A toy monster truck has black rear wheels with bright yellow hubs. The moulder cannot mould two colours at once, so the hub is a separate part that an assembler fits by hand in one push. It also hides the axle's steel head, and a child must not get it off.

Datum: the wheel's outer web face, on the axle; heights outward, in mm.

- Recess in the wheel: diameter 39.3, 1.5 deep.
- Three slots through the web, 120° apart, each 4.5 wide, from radius 17.55 to 19.65. Behind each, the wheel has a ledge whose far side lies 5 below the web face.
- Axle head: diameter 5.4, reaching up to 1.6 with the wheel's end play. The wheel turns about it, so nothing may touch.
- Pull on the hub: 90 N outward.
- Two on each toy, 120,000 a year.

One push and no removal call for barbed clips with square shoulders. The hub has three, moulded with it in ABS, each 4 mm wide. A clip passes through its slot, bends inward by 0.4 mm and springs out 0.2 mm beyond the ledge. Its shoulder is flat, so a pull cannot cam it free. At 90 N each barb bears 30 N on 4 × 0.4 mm, or 19 MPa.

The clip is 1.15 mm thick at the root and 5.2 mm long to the shoulder. Its strain on the way in is 1.5 × 1.15 × 0.4 / 5.2² = 2.6 %. That is high for ABS, but it happens once; trial fitting must confirm it.

The rim is 39 mm across, which leaves 0.15 mm all round in the recess. The centre cap is hollow to 1.8 mm and clears the axle head by at least 0.2 mm. Behind the dish and the rim the back is hollowed as well, to keep the section thin. Twenty small bolt heads decorate the rim.

CAD program (OpenSCAD, mm):

```openscad
// Rear hub.

$fn = 192;

DRAFT = 0.7;
REAR_WHEEL = [58, 24, 39];
HUB_BOLTS = 20;
RIB_DEEP = 5;
// each of the hub's clips catches under a ledge on a rib
HUB_PLAY = 0.15;
CLIP_W = 4;
CLIP_T = 1.15;
BARB = 0.4;
CLIP_ANGLES = [60, 180, 300];
eps = 0.01;

// A profile of (radius, z) turned through a clip's width, at each clip.
module hub_clips(profile, width) {
    start = 2;
    end = -9;
    narrow = width / 2 - (start - end) * tan(DRAFT);
    intersection() {
        rotate_extrude() polygon(profile);
        for (angle = CLIP_ANGLES)
            rotate([0, 0, angle])
                translate([5, 0, 0])
                    rotate([90, 0, 90])
                        linear_extrude(25)
                            polygon([[-narrow, end], [narrow, end], [width / 2, start], [-width / 2, start]]);
    }
}

// From the wheel's web: a bevelled rim with a ring of bolt heads, a dish, and a centre cap over the axle's head.
module hub(size) {
    r = size[2] / 2;
    top = 1.5 + size[2] / 18;
    catch = -RIB_DEEP - 0.2;
    tip = r + HUB_PLAY + BARB;
    face = [
        [r, 0], [r - 0.1, top - 1.2], [r - 1.1, top], [0.76 * r, top],
        [0.68 * r, 2.2], [0.44 * r, 2.2], [0.37 * r, top + 0.2],
        [0.24 * r, top + 0.2], [0.2 * r, top - 0.2], [0, top - 0.2]
    ];
    back = [
        [0, 1.8], [0.3 * r, 1.8], [0.37 * r, 0.9], [0.74 * r, 0.9],
        [0.8 * r, top - 1.4], [r - 1.8, top - 1.4], [r - 1.4, 0]
    ];

    union() {
        rotate_extrude() polygon(concat(face, back));
        for (i = [0 : HUB_BOLTS - 1])
            rotate([0, 0, i * 360 / HUB_BOLTS])
                translate([0.38 * r + (r - 1.1) / 2, 0, top - 0.1])
                    cylinder(h = 0.45, r1 = 0.06 * r, r2 = 0.04 * r, $fn = 96);
        // the clips' roots reach eps into the rim
        hub_clips([
            [r - CLIP_T, 0], [r - CLIP_T, eps], [r - eps, eps], [r, 0],
            [r + 0.05, catch], [tip, catch], [tip, catch - 0.4],
            [r - 0.1, catch - 2], [r - CLIP_T + 0.1, catch - 2]
        ], CLIP_W);
    }
}

hub(REAR_WHEEL);
```
